- One of two side arms that hold the handlebar of a crane lifter; 120 a year, the same part left and right.
- Datum: y = 0 at the beam's centre, negative toward the operator; z = 0 at the sheet.
- It is screwed flat to an upright plate with three M8 screws at (y, z) = (28, 285), (28, 243) and (-25, 243).
- The bar, a 25 mm tube, is welded through both arms at (-780, 418).
- On one side, a valve holder is fixed with M6 screws at (-657, 386) and (-697, 395).
- A 12 mm hose runs along each arm and needs an M5 clip about halfway.
- The head's base lies below, with its top at z = 215.
- The operator pushes with up to 300 N in any direction. The bar should give no more than 15 mm.

Up and down, a plate on edge is stiff at once. The sideways push decides the thickness. The bar ties both arms together, so each takes 150 N over 730 mm and bends in an S. With 8 mm of S355, about 70 mm deep on average, the bar moves about 9 mm and the stress stays below 100 MPa. A 5 mm plate would give over 30 mm.

The outline is laser-cut. It is deepest just in front of the screws, where the downward load bends it most, and narrows toward the bar. Its lower edge at z = 226 clears the base by 11 mm. Radii of 23 mm round the nose, since hands come near.

The bar's hole is 25.6 mm, so the tube slides through before welding. The M5 clip thread goes right through, and both plates get the valve holder's 6.6 mm holes. That way one part fits either side.

The part in FreeCAD (millimetres):

```python
"""Handle plate, drawn lying flat: x and y here are the brief's y and z, and z runs through the thickness."""

import math

import FreeCAD as App
import Part
from FreeCAD import Vector

UP = Vector(0, 0, 1)
M5 = 5

WELD_GAP = 0.3
HANDLE_SCREWS = [(28, 285), (28, 243), (-25, 243)]
HANDLE_T = 8
BAR_Y = -780
BAR_Z = 418
BAR_D = 25
BAR_LUG_R = 25
LUG_SCREWS = [(-657, 386), (-697, 395)]
CLIP_AT = (-380, 331)


def outline(points):
    """A closed outline through (u, v) corners; a third number rounds that corner."""
    corners = [Vector(u, v, 0) for u, v, radius in points]
    arcs = []
    for i, (u, v, radius) in enumerate(points):
        corner = corners[i]
        back = (corners[i - 1] - corner).normalize()
        ahead = (corners[(i + 1) % len(corners)] - corner).normalize()
        half = back.getAngle(ahead) / 2
        setback = radius / math.tan(half)
        inward = (back + ahead).normalize()
        start = corner + back * setback
        middle = corner + inward * (radius / math.sin(half) - radius)
        end = corner + ahead * setback
        arcs.append((start, middle, end))

    edges = []
    for i, (start, middle, end) in enumerate(arcs):
        edges.append(Part.Arc(start, middle, end).toShape())
        edges.append(Part.LineSegment(end, arcs[(i + 1) % len(arcs)][0]).toShape())
    return Part.Face(Part.Wire(edges))


def hole(at, d):
    return Part.makeCylinder(d / 2, HANDLE_T, Vector(at[0], at[1], 0))


nose = BAR_Y - BAR_LUG_R
points = [(46, 226, 8), (46, 299, 20), (-45, 302, 100), (nose + 4, BAR_Z + 30, 23), (nose - 6, BAR_Z - 24, 23), (-80, 226, 150)]
plate = outline(points).extrude(UP * HANDLE_T)

holes = [hole(at, 8.6) for at in HANDLE_SCREWS]
holes += [hole(at, 6.6) for at in LUG_SCREWS]
holes.append(hole((BAR_Y, BAR_Z + WELD_GAP), BAR_D + 2 * WELD_GAP))
holes.append(hole(CLIP_AT, M5))
plate = plate.cut(holes)

result = plate
Part.show(result)
```
